Design the body-giving ply of a panel on the low back of a support suit, which links two side straps to the belt. With the datum on the spine at waist height, and all places measured along the cloth, the 20 mm straps start 78 mm to each side and 94 mm up, and leave outward at 42 degrees above the horizontal with up to 125 N each; the panel is held to the belt only at its lower corners, around 105 mm to each side and 70 mm down. A 38 mm spine strap and a gusset 134 mm wide slide up and down behind it, so it must keep its shape without being fixed in the middle. It also gets a woven face and a bound edge, is machine washed, and is needed 10,000 times a year.

Four load points, two above and two below, suggest an X: cloth runs from the straps to the belt, and little is left elsewhere. A foam laminate with a nylon face, 1 mm thick, gives enough body to span the sliding parts, yet bends with the back.

The X is about 195 mm high. Its upper arms reach past the strap ends, to leave room for sewing. At the waist it narrows to 88 mm. The upward part of the two pulls is 2 x 125 x sin 42° = 167 N, or 1.9 N per mm of width there, shared with the woven face.

The lower edge is arched between the legs. The inner corners are generous curves, 32 mm at the waist and 100 mm in the arch, so a binding can follow them without puckering. The laser cuts the outline and seals the edge.

The part in build123d (millimetres):

```python
"""X panel core."""

import math
from functools import cache
from build123d import *

SHELL_T = 0.5  # face cloth, lining mesh, overlays and tapes
PAD_T = 4
WEB_T, HEAVY_T = 1, 1.5  # light and heavy webbing
HOOK_T = 1
BIND_T = 0.5
NARROW_BIND_W = 4
SEAM = 0.05  # between the two layers of a folded end
BAR_FLAT = 4  # a fitting's bars are this much deeper along the pull than they are thick
CLIMB = 40  # in a ladder lock the standing leg rises from the lip at this angle, so that its own pull presses the tail onto the lip
DIVE = 40  # a strap that has gone round a bar comes down at this angle
SPRING_T = 1.5
SPRING_X = 114
SPRING_LIFTS = {1: SHELL_T, -1: SHELL_T + SPRING_T + WEB_T}  # right and left, with the buckle's loop between their ends
SLOT_RUN = 168
SLOT_RAMP = 8
YOKE_T = 2 * SHELL_T + PAD_T
YOKE_TOP = YOKE_T + SHELL_T
BACK_R, SHOULDER_R, RIB_R = 250, 50, 18
STANDING = YOKE_TOP + SHELL_T  # lift of the standing leg
ANCHOR_R = 2
BUCKLE_V = 50
ANCHOR_Y = 9
LOOP_LIFT = YOKE_TOP + WEB_T
LOOP_DIVE = 60
SPINE_DIVE_V = -110
SPINE_DIVE = 17
TICK_DEPTH = 0.3
SIDE_START = (78, 94)
SIDE_SLOPE = 42
SIDE_R = (42, 60)
SIDE_LIFT = YOKE_TOP + SPRING_T + WEB_T
SWITCH_Z = 678
SWITCH_SLANT = 6
CLASP_STRAP = -3.5  # the upper face of a standing leg, from the buckle's middle
EYE_Y = 21
LADDER_Y, LADDER_R, LADDER_LIP_R, CLASP_END = -20, 2, 1, -28  # the plug's middle bar, lip and end
RAIL_X = 79
RAIL_TOP_Z = 714
RAIL_RISE = 2.5
RAIL_FOOT = 12
RAIL_RAMP = 5
CHEST_TRAVEL = 80
SLIDER_BAR_X = 14
SLIDER_BAR_R = 1.25
LIP_L = 10
CHEST_LOOP_SPAN = 34
WAIST_Z = 262
BELT_T = 1.5
BELT_FACES = [(0, 108, 13, 0), (28, 132, 11, 130), (56, 150, 9, 40), (90, 156, 8, 55), (135, 140, 4, 90), (180, 108, 0, 55), (225, 140, 4, 55)]
OVERLAP = BELT_T + 2 * HOOK_T  # the right wing lies this far outside the left
AUX_LIFT = BELT_T + SHELL_T
BAND_T = 2
BAND_AT = (36.5, -88.5)
BAND_SPLAY = 22
BAND_L = 146
SEAT_R = 70
CUFF_AT = (94, -24, 35)
CUFF_T = 1
CUFF_FACES = [(-7, 80, -3), (70, 86, -1), (112, 83, -1), (180, 92, -2), (246, 85, -3), (282, 85, -3)]  # the first, which carries the tongue, is as wide as the band
CUFF_R, CUFF_REAR_R = 70, 42
CUFF_OVERLAP = CUFF_T + 2 * HOOK_T
X_PLY = 1
X_T = 1.5
GUSSET_T, GUSSET_LIFT = 1.5, AUX_LIFT + 2 * WEB_T + 2 * BAND_T + 2 * SHELL_T
X_LIFT, X_SPINE_LIFT = GUSSET_LIFT + GUSSET_T + HEAVY_T + SHELL_T, STANDING + HEAVY_T + BIND_T
X_EDGE = [(18, 88, 60), (81, 122, 9), (104, 89, 9), (30, 33, 32), (87, -37, 300), (118, -73, 4), (83, -77, 12)]
X_ARCH = (0, -25, 100)
HOLLOW_R, X_ARM_R = 50, 60
X_LEG_U = 66
X_LEG_R = 16
X_LEG_TURN = 52
X_FOOT_R = 8
X_FOOT_U = 94
GUSSET = [(36, 52, 10), (39, 5, 40), (69, -71, 7)]
FAR = 2000  # beyond every pattern


class Form:
    """A flat of the surface that cloth lies on, with the rolls that lead on to further flats."""

    def __init__(self, frame):
        self.frame = frame.location if isinstance(frame, Plane) else frame
        self.rolls = []

    def plane(self, lift=0):
        return Plane(self.frame).offset(lift)

    def roll(self, start, way, radius, angle, side=0):
        """Rolls on from the line through start, square to way; a negative radius is hollow. Gives the next flat."""
        self.rolls.append(Roll(self.frame, Vector(start), Vector(way).normalized(), radius, angle, side))
        return self.rolls[-1].next

    def onto(self, plane, radius, side=0):
        """Rolls on until it lies in that plane."""
        there = Plane(self.frame.inverse() * plane.location)
        lean = Vector(there.z_dir.X, there.z_dir.Y)
        way = lean.normalized() * math.copysign(1, radius)
        angle = math.atan2(lean.length, there.z_dir.Z)
        crease = there.origin.dot(there.z_dir) / way.dot(there.z_dir)
        return self.roll(way * (crease - abs(radius) * math.tan(angle / 2)), way, radius, math.degrees(angle), side)

    def looped(self, v, way, bar_r, thick, bar_flat=0):
        """Goes round a bar that lies under it at v, and comes back to lie on itself."""
        if bar_flat:
            back = self.roll((0, v), (0, way), bar_r, 180).roll((0, v + way * (math.pi * bar_r + bar_flat)), (0, way), bar_r, DIVE)
        else:
            back = self.roll((0, v), (0, way), bar_r, 180 + 0.75 * DIVE)
        return back.onto(flipped(self.plane(-SEAM)), -2.5 * thick)

    def doubled_over(self, start, way, radius, thick):
        """Folds back at start, to lie on its own upper face."""
        return self.roll(start, way, -radius - thick, 180 + 0.75 * DIVE).onto(flipped(self.plane(2 * thick + SEAM)), 1.5 * thick)

    def laced(self, v, bar_r, lip_r, thick):
        """Passes a ladder lock's lip, climbs round the middle bar at v, and comes back between lip and standing leg. Gives the tail."""
        reach = bar_r + thick + lip_r
        climbing = self.roll((0, v - reach), (0, 1), bar_r, CLIMB)
        bar = self.point(Vector(0, v), -bar_r - reach * math.tan(math.radians(CLIMB)))
        return climbing.roll(climbing.spot(bar), (0, 1), bar_r, 270 - CLIMB).onto(flipped(self.plane(-SEAM)), -lip_r - thick)

    def stepped(self, start, end, rise, radius):
        """Climbs or falls to another level between two values of v."""
        radius = math.copysign(radius, -rise)
        return self.onto(ramp(self.plane(), (start, 0), (end, rise)), radius).onto(self.plane(rise), -radius)

    def lifted(self, lift, copy=None, shift=Vector()):
        """The same form, further out. Webbing that crosses a roll at a slant is straight only along its middle layer."""
        copy = copy or Form(self.plane(lift))
        for roll in self.rolls:
            flat = copy.roll(roll.start + shift, roll.way, roll.radius + lift, roll.angle, roll.side)
            roll.next.lifted(lift, flat, shift + roll.way * roll.length * lift / roll.radius)
        return copy

    def spot(self, point):
        """Where a point over this flat lies in the pattern."""
        p = (self.frame.inverse() * Location(Vector(point))).position
        return Vector(p.X, p.Y)

    def fork(self, point, way):
        """Where a straight run over this flat, carried on in the pattern, meets u = 0."""
        a, b = self.spot(point), self.spot(Vector(point) + way)
        return a - (b - a) * a.X / (b.X - a.X)

    def zones(self, faces):
        """Cuts a pattern's faces up: each part with the flat or roll that it lies on."""
        for roll in self.rolls:
            beyond, faces = parted(faces, roll.beyond(0))
            past, rolled = parted(beyond, roll.beyond(roll.length))
            yield from ((roll, face) for face in rolled)
            if past:
                yield from roll.next.zones(past)
        yield from ((self, face) for face in faces)

    def zone(self, p):
        for roll in self.rolls:
            if roll.run(p) > 0 and p.X * roll.side >= 0:
                return roll if roll.run(p) < roll.length else roll.next.zone(p)
        return self

    def point(self, p, lift=0):
        return (self.frame * Pos(p.X, p.Y, lift)).position

    def at(self, u, v, lift=0):
        return self.zone(Vector(u, v)).point(Vector(u, v), lift)

    def tangent(self, u, v, lift=0):
        """The plane that touches the form there."""
        here = self.at(u, v, lift)
        return Plane(here, self.at(u + 0.5, v, lift) - self.at(u - 0.5, v, lift), self.at(u, v, lift + 1) - here)

    def lay(self, face, lift):
        return face.moved(self.frame * Pos(0, 0, lift))

    def wall(self, edge, low, high):
        return Face.extrude(edge, (0, 0, high - low)).moved(self.frame * Pos(0, 0, low))


class Roll:
    """A strip of a cylinder between two flats. side: 1 or -1 if it takes only that half of the pattern."""

    def __init__(self, frame, start, way, radius, angle, side):
        self.start, self.way, self.along, self.radius, self.angle, self.side = start, way, Vector(-way.Y, way.X), radius, angle, side
        self.length = abs(radius) * math.radians(angle)
        centre = start - Vector(0, 0, radius)
        self.drum = Plane(frame * Plane(centre, way, (0, 0, 1)).location)  # its y is the roll's axis
        turn = Location((0, 0, 0), self.along, math.copysign(angle, radius))
        self.next = Form(frame * Pos(centre) * turn * Pos(-centre - way * self.length))

    def run(self, p):
        return p.dot(self.way) - self.start.dot(self.way)

    def spread(self, p):
        return p.dot(self.along) - self.start.dot(self.along)

    def beyond(self, run):
        line = self.start + self.way * run
        half = Face(Wire.make_polygon([line + self.along * a + self.way * b for a, b in ((FAR, 0), (-FAR, 0), (-FAR, FAR), (FAR, FAR))]))
        return half & Face.make_rect(2 * FAR, 2 * FAR, Plane((self.side * FAR, 0, 0))) if self.side else half

    def point(self, p, lift=0):
        turn, r = self.run(p) / self.radius, self.radius + lift
        return Vector(r * math.sin(turn), self.spread(p), r * math.cos(turn)).transform(self.drum.reverse_transform)

    @cache
    def curve(self, edge, lift):
        chord = edge @ 1 - edge @ 0
        if edge.geom_type == GeomType.LINE and abs(chord.dot(self.way)) < 1e-6:
            return Edge.make_line(self.point(edge @ 0, lift), self.point(edge @ 1, lift))
        if edge.geom_type == GeomType.LINE and abs(chord.dot(self.along)) < 1e-6:
            return Edge.make_three_point_arc(*(self.point(edge @ t, lift) for t in (0, 0.5, 1)))
        shares = [(1 - math.cos(math.pi * k / 20)) / 2 for k in range(21)]
        return Edge.make_spline([self.point(edge @ t, lift) for t in shares], parameters=shares, tol=1e-9)

    def lay(self, face, lift):
        middle, half = self.spread(face.center()), face.bounding_box().diagonal
        spot = lambda run, across: self.point(self.start + self.way * run + self.along * (middle + across), lift)
        arc = Edge.make_three_point_arc(*(spot(self.length / 2 + k * (self.length / 2 + abs(self.radius) / 10), -half) for k in (-1, 0, 1)))
        drum = Face.extrude(arc, spot(0, half) - spot(0, -half))
        rim, *holes = (Wire([self.curve(edge, lift) for edge in wire.edges()]) for wire in (face.outer_wire(), *face.inner_wires()))
        skin = min(drum.split_by_perimeter(rim, Keep.BOTH), key=lambda part: len(part.edges()))
        for hole in holes:
            skin = max(skin.split_by_perimeter(hole, Keep.BOTH), key=lambda part: part.area)
        return skin

    def wall(self, edge, low, high):
        return Face.make_surface_from_curves(self.curve(edge, low), self.curve(edge, high))


def parted(faces, tool):
    """The faces inside the tool, and those outside."""
    return [[f for part in map(keep, faces) if part for f in part.faces()] for keep in (lambda f: f & tool, lambda f: f - tool)]


def facing(bearing, lean, through):
    """A plane that faces the back at bearing 0 and the right at 90; with a lean it faces upward."""
    a, b = math.radians(bearing), math.radians(lean)
    return Plane(through, (math.cos(a), math.sin(a), 0), (math.sin(a) * math.cos(b), -math.cos(a) * math.cos(b), math.sin(b)))


def around(centre, bearing, distance, lean):
    return facing(bearing, lean, Vector(centre) + Vector(0, -distance).rotate(Axis.Z, bearing))


def flipped(plane):
    return Plane(plane.origin, -plane.x_dir, -plane.z_dir)


def ramp(plane, low, high):
    """The plane that climbs from (v, lift) to (v, lift) over another."""
    return Plane(plane.location * Pos(0, *low) * Rot(math.degrees(math.atan((high[1] - low[1]) / (high[0] - low[0]))), 0, 0))


def across(frame):
    """The same place on the left of the body."""
    p = Plane(frame)
    return Plane((-p.origin.X, p.origin.Y, p.origin.Z), (p.x_dir.X, -p.x_dir.Y, -p.x_dir.Z), (-p.z_dir.X, p.z_dir.Y, p.z_dir.Z)).location


def skins(pattern, form, lifts, walls):
    """A pattern's faces at each lift, and a wall along each (edges, low, high)."""
    zones = list(form.zones(pattern.faces()))
    faces = [zone.lay(face, lift) for zone, face in zones for lift in lifts]
    for edges, low, high in walls:
        rim = Compound(edges)
        faces += [zone.wall(edge, low, high) for zone, face in zones for edge in face.edges() if rim.distance_to(edge @ 0.5) < 1e-5]
    return [face.moved(form.frame.inverse()) for face in faces]


def draped(pattern, form, lift, thick):
    """The solid that a pattern becomes on a form, in the coordinates of the form's first flat."""
    return Solid(Shell(skins(pattern, form, (lift, lift + thick), [(pattern.edges(), lift, lift + thick)])))


def cloth(pattern, form, lift, thick, marks=None):
    """A cut piece. It keeps its pattern for the cutting room."""
    with BuildPart() as piece:
        add(draped(pattern, form, lift, thick), clean=False)
        for mark in marks.faces() if marks else ():
            add(draped(mark, form, lift + thick - TICK_DEPTH, 2 * TICK_DEPTH), clean=False, mode=Mode.SUBTRACT)
    part = piece.part
    part.cutting = dict(pattern=pattern, form=form, lift=lift, thick=thick, marks=marks, hand=1)
    return part


def outline(corners):
    """A pattern through corners (u, v, radius)."""
    with BuildSketch() as pattern:
        with BuildLine():
            FilletPolyline(*[c[:2] for c in corners], radius=[c[2] for c in corners], close=True)
        make_face()
    return pattern.sketch


def both_halves(right, *middle):
    return [*right, *middle, *[(-u, v, r) for u, v, r in reversed(right)]]


SPINE = facing(0, -6, (0, -123, 460))
NAPE = facing(0, 28, (0, -89, 765))
CHEST = facing(180, 26, (0, 32, 745))
SEAT = facing(0, -35, (0, -142, 145))
X_ARM = facing(20, -6, (80, -115, 365))
LOIN, FLANK = around((0, 0, 430), 55, 154, -2), around((0, 0, 500), 86, 155, 3)


def shoulder(side):
    return facing(side * 90, 68, (side * 82, -30, 775))


def ribs(side=1):
    return facing(side * 137, -10, (side * 147, 50, 575))


def on_chest(x, z):
    return Vector(x, CHEST.origin.Y - (z - CHEST.origin.Z) * CHEST.z_dir.Z / CHEST.z_dir.Y, z)


def belt_face(k, lift=0, side=1):
    bearing, distance, lean, _ = BELT_FACES[k]
    return around((0, 0, WAIST_Z), side * bearing, distance, lean).offset(lift)


def cuff_face(k, lift=0):
    return around(CUFF_AT, *CUFF_FACES[k]).offset(lift)


YOKE = Form(NAPE)
YOKE_SHOULDER, YOKE_CHEST, YOKE_END = {}, {}, {}
for side, flank in ((1, FLANK), (-1, Plane(across(FLANK.location)))):
    YOKE_SHOULDER[side] = YOKE.onto(shoulder(side), SHOULDER_R, side)
    YOKE_CHEST[side] = YOKE_SHOULDER[side].onto(CHEST, SHOULDER_R)
    YOKE_END[side] = YOKE_CHEST[side].onto(ribs(side), RIB_R).onto(flank.offset(-SIDE_LIFT), RIB_R)
BELT, BELT_FRONT = Form(belt_face(0)), {}
for side in (1, -1):
    flat = BELT
    for k in range(1, len(BELT_FACES)):
        lift = OVERLAP if side > 0 and k >= 4 else 0
        flat = flat.onto(belt_face(k, lift, side), BELT_FACES[k][3] + lift)
        if k == 5:
            BELT_FRONT[side] = flat
X_PANEL = Form(belt_face(0, X_LIFT))
X_UPPER = X_PANEL.onto(SPINE.offset(X_SPINE_LIFT), -HOLLOW_R)
X_TIP = X_UPPER.onto(X_ARM, X_ARM_R)
X_UPPER.onto(Plane(across(X_ARM.location)), X_ARM_R)
X_FOOT_LIFT = AUX_LIFT + BIND_T + SHELL_T
for side in (1, -1):
    flat = X_PANEL.roll((side * X_LEG_U, 0), (side, 0), X_LEG_R, X_LEG_TURN).onto(BELT.tangent(side * X_FOOT_U, 0, X_FOOT_LIFT), -X_FOOT_R)
    flat.onto(belt_face(1, X_FOOT_LIFT, side), BELT_FACES[1][3] + X_FOOT_LIFT)
SPINE_STRAP = Form(flipped(SPINE.offset(STANDING + HEAVY_T)))
GUSSET_AT = belt_face(0, GUSSET_LIFT).location
flat = SPINE_STRAP.roll((0, SPINE_DIVE_V), (0, -1), -12, SPINE_DIVE).onto(flipped(Plane(GUSSET_AT).offset(GUSSET_T + BIND_T + SHELL_T + HEAVY_T)), 6)
GUSSET_TOP_V = flat.spot((GUSSET_AT * Pos(0, GUSSET[0][1])).position).Y
flat.stepped(GUSSET_TOP_V - NARROW_BIND_W - 2, GUSSET_TOP_V - NARROW_BIND_W - 7, BIND_T + SHELL_T, 8)
BUCKLE_LOOP = Form(flipped(SPINE.offset(LOOP_LIFT)))
flat = BUCKLE_LOOP.roll((0, BUCKLE_V + ANCHOR_Y), (0, -1), ANCHOR_R, 180).roll((0, BUCKLE_V + ANCHOR_Y - math.pi * ANCHOR_R - BAR_FLAT), (0, -1), ANCHOR_R, LOOP_DIVE)
ON_PAD = Plane(facing(180, 26, on_chest(SPRING_X, SWITCH_Z)).location * Pos(0, 0, YOKE_TOP) * Rot(0, 0, SWITCH_SLANT))
SPRINGS, SPRING_STEMS = {}, {}  # both forms are drawn for the right side
for side, lift in SPRING_LIFTS.items():
    SPRINGS[side] = Form(ON_PAD)
    SPRING_SHOULDER = SPRINGS[side].onto(shoulder(1).offset(YOKE_TOP), SHOULDER_R + YOKE_TOP)
    flat = SPRING_SHOULDER.stepped(SLOT_RUN - 2 - SLOT_RAMP, SLOT_RUN - 2, lift - YOKE_TOP, 5)
    SPRING_STEMS[side] = flat.onto(NAPE.offset(lift), SHOULDER_R + lift).onto(SPINE.offset(lift), BACK_R + lift)
SIDE_AT = X_TIP.frame * Pos(*SIDE_START, X_T + BIND_T) * Rot(0, 0, SIDE_SLOPE - 90)
SIDE_FACES = [(ribs().offset(SIDE_LIFT), RIB_R + SIDE_LIFT), (FLANK, RIB_R + SIDE_LIFT), (LOIN, SIDE_R[1]), (Plane(SIDE_AT).offset(WEB_T), SIDE_R[0])]
SIDE_STRAP = Form(flipped(ON_PAD.offset(SIDE_LIFT - YOKE_TOP)))
SIDE_LEG, SIDE_TAIL = [SIDE_STRAP], [SIDE_STRAP.laced(LADDER_Y, LADDER_R, LADDER_LIP_R, WEB_T)]
for face, radius in SIDE_FACES:
    SIDE_LEG.append(SIDE_LEG[-1].onto(flipped(face), -radius))
for face, radius in SIDE_FACES[:-1]:
    SIDE_TAIL.append(SIDE_TAIL[-1].onto(face.offset(SEAM), radius + SEAM))
RAIL_HALF = (CHEST_TRAVEL + LIP_L) / 2 + RAIL_RAMP + RAIL_FOOT
RAIL_AT = facing(180, 26, on_chest(RAIL_X, RAIL_TOP_Z)).location * Pos(0, -RAIL_HALF, YOKE_T + RAIL_RISE)
SLIDER_AT = RAIL_AT * Pos(0, 0, HEAVY_T / 2)
CHEST_RIGHT_V = EYE_Y + CHEST_LOOP_SPAN
CLASP_AT = SLIDER_AT * Pos(SLIDER_BAR_X + CHEST_RIGHT_V, 0, -SLIDER_BAR_R - CLASP_STRAP) * Rot(0, 0, 90)
CHEST_LOOP = Form(flipped(Plane(CLASP_AT).offset(CLASP_STRAP)))
CHEST_STRAP = Form(CHEST_LOOP.frame)
flat = CHEST_STRAP.laced(LADDER_Y, LADDER_R, LADDER_LIP_R, WEB_T)
CHEST_TAIL_V = flat.spot((CLASP_AT * Pos(0, CLASP_END)).position).Y
flat.roll((0, CHEST_TAIL_V + 2), (0, 1), -20, 9)


def reach(flat, x):
    """How far along v a strap has run when its middle, on that flat, comes to x."""
    origin = flat.point(Vector(0, 0))
    return (x - origin.X) / (flat.point(Vector(0, 1)).X - origin.X)


BANDS, BAND_ENDS = {}, {}
for side, layer in ((1, 2), (-1, 1)):
    BANDS[side] = Form(belt_face(0, GUSSET_LIFT - BIND_T - layer * BAND_T).location * Pos(*BAND_AT) * Rot(0, 0, BAND_SPLAY))
    BAND_ENDS[side] = BANDS[side].onto(SEAT, SEAT_R).onto(cuff_face(0, -BIND_T - BAND_T), -12).frame * Pos(0, -BAND_L) * Rot(0, 180, 0)
CUFF = Form(cuff_face(0))
CUFF.onto(cuff_face(1), CUFF_REAR_R).onto(cuff_face(2, CUFF_OVERLAP), CUFF_R - 4).onto(cuff_face(3, CUFF_OVERLAP), CUFF_R + CUFF_OVERLAP)
flat = CUFF.onto(cuff_face(5), CUFF_REAR_R)
for k in (4, 3, 2):
    flat = flat.onto(cuff_face(k), CUFF_R)


@cache
def x_pattern():
    return outline(both_halves(X_EDGE, X_ARCH))


result = cloth(x_pattern(), X_PANEL, 0, X_PLY)
```
